- Two of these carry a flap that swings 66 degrees forward under a gripper's jaw.
- Datum: middle of the 8 mm hinge pin; x along it, y to the rear, z up.
- Fixed tongue on the pin: 14 mm wide over its bush flanges, reaching down to z = -11. The pin's retaining grooves begin at x = ±20.2.
- Flap: 10 mm plate from y = -9 to y = 1, top edge z = -17. M5 threads at x = ±17, z = -24 and -48; 5 mm dowel holes, 6 deep, in its back at x = ±17, z = -36.
- Room: a carried pack's face stands at y = 13. A bar across the flap's back has its top at z = -59. The jaw's lower edge is at z = 16. The fixed leaf that bears the tongue lies before it, from y = -15 to y = -3, with its lower edge at z = 12.
- Load: 700 N across the pin.
- 120 a year; fitted without a jig.

The pack's face, 13 mm behind the pin, rules the shape. I mill a fork from 18 mm of 6061-T6, so its back lies at 9 mm and clears the pack by 4 mm. The screw heads sink into that back, leaving 2.6 mm of metal under them.

The flap sits in a 10 mm step in the front, with 8 mm of leaf behind it. Two prongs, each 12.8 mm wide, leave 14.4 mm for the tongue, which is 0.2 mm a side. Together they are 40 mm wide and fit between the pin's grooves.

Where the prongs thin to 8 mm beside the flap's top edge, they see 700 N x 17 mm / 273 mm³ = 44 MPa. The weakest section is 20 mm below the pin, where the upper screws' counterbores cut into the prongs' roots: 700 N x 20 mm / 243 mm³ = 58 MPa, about a quarter of the 240 MPa at which 6061-T6 yields.

The prongs' tops are rounded to 8 mm, so they turn within 9.4 mm of the pin. Two dowels pressed into each leaf enter the flap's back and set the pitch of the forks, so the fitter needs no jig.

The part in CadQuery (millimetres):

```python
"""Lower leaf."""

import cadquery as cq

SIDES = (-1, 1)
CLEARANCE = {4: 4.5, 5: 5.5, 6: 6.6, 8: 9, 10: 11}
COUNTERBORE = {4: 8, 5: 10, 6: 11, 8: 15, 10: 18}
SINK = {4: 5, 5: 5.4, 6: 6.4, 8: 8.4, 10: 10.4}
LEAD_IN = 0.5
DOWEL_TIGHT = 4.98  # reamer: an m6 dowel is pressed into the hole
PLATE_T = 10
HINGE_Z = -354
HINGE_PIN_D = 8
BUSH_WALL = 1
TONGUE_W = 12
KNUCKLES_W = 40
KNUCKLE_T = 18
KNUCKLE_R = 8
SIDE_PLAY = 0.2
CORNER_R = 3.5
KNUCKLE_GAP = TONGUE_W + 2 * (BUSH_WALL + SIDE_PLAY)
FLAP_Z = -371
FLAP_H = 60
LOWER_LEAF_W, LOWER_LEAF_BOTTOM = 48, -55
LOWER_LEAF_SEAT = FLAP_Z - HINGE_Z
LOWER_LEAF_STEP = LOWER_LEAF_SEAT + SIDE_PLAY
LOWER_LEAF_SHOULDER = LOWER_LEAF_SEAT - CORNER_R
LOWER_LEAF_SCREWS = [(z, s * 17) for s in SIDES for z in (-24, -48)]  # (z, x)
LOWER_LEAF_DOWELS = [(s * 17, -36) for s in SIDES]  # (x, z)
LOWER_LEAF_OUTLINE = [(-LOWER_LEAF_W / 2, LOWER_LEAF_BOTTOM), (LOWER_LEAF_W / 2, LOWER_LEAF_BOTTOM),
                      (LOWER_LEAF_W / 2, LOWER_LEAF_SHOULDER), (KNUCKLES_W / 2, LOWER_LEAF_SHOULDER),
                      (KNUCKLES_W / 2, KNUCKLE_T / 2), (KNUCKLE_GAP / 2, KNUCKLE_T / 2),
                      (KNUCKLE_GAP / 2, LOWER_LEAF_SHOULDER), (-KNUCKLE_GAP / 2, LOWER_LEAF_SHOULDER),
                      (-KNUCKLE_GAP / 2, KNUCKLE_T / 2), (-KNUCKLES_W / 2, KNUCKLE_T / 2),
                      (-KNUCKLES_W / 2, LOWER_LEAF_SHOULDER), (-LOWER_LEAF_W / 2, LOWER_LEAF_SHOULDER)]


def pin_hole(leaf, d, width):
    """Reamed H7 along x, through the origin."""
    for plane, x in (("YZ", width / 2), ("ZY", -width / 2)):
        leaf = (
            leaf.copyWorkplane(cq.Workplane(plane, origin=(x, 0, 0)))
            .cskHole(d, d + 2 * LEAD_IN, 90, depth=width / 2)
        )
    return leaf


def make_lower_leaf():
    knuckle_roots = cq.selectors.BoxSelector(
        (-KNUCKLES_W / 2 - 1, -1, LOWER_LEAF_SHOULDER - 1),
        (KNUCKLES_W / 2 + 1, 1, LOWER_LEAF_SHOULDER + 1),
    )
    leaf = (
        cq.Workplane("XZ")
        .polyline(LOWER_LEAF_OUTLINE).close()
        .extrude(KNUCKLE_T / 2, both=True)
        .edges("|Y").edges("<Z").fillet(2)
        .edges("|Y").edges(knuckle_roots).fillet(CORNER_R)
        .edges("|X").edges(">Z").fillet(KNUCKLE_R)
    )
    # seat for the flap
    seat = (
        cq.Workplane("XY", origin=(0, -KNUCKLE_T / 2, LOWER_LEAF_STEP - FLAP_H))
        .box(LOWER_LEAF_W, PLATE_T, FLAP_H, centered=(True, False, False))
    )
    leaf = (
        leaf.cut(seat)
        .copyWorkplane(cq.Workplane("ZX", origin=(0, KNUCKLE_T / 2, 0)))
        .pushPoints(LOWER_LEAF_SCREWS)
        .cboreHole(CLEARANCE[5], COUNTERBORE[5], SINK[5])
        .copyWorkplane(cq.Workplane("XZ", origin=(0, PLATE_T - KNUCKLE_T / 2, 0)))
        .pushPoints(LOWER_LEAF_DOWELS)
        .cskHole(DOWEL_TIGHT, DOWEL_TIGHT + 2 * LEAD_IN, 90)
    )
    return pin_hole(leaf, HINGE_PIN_D, KNUCKLES_W)


result = make_lower_leaf()
```
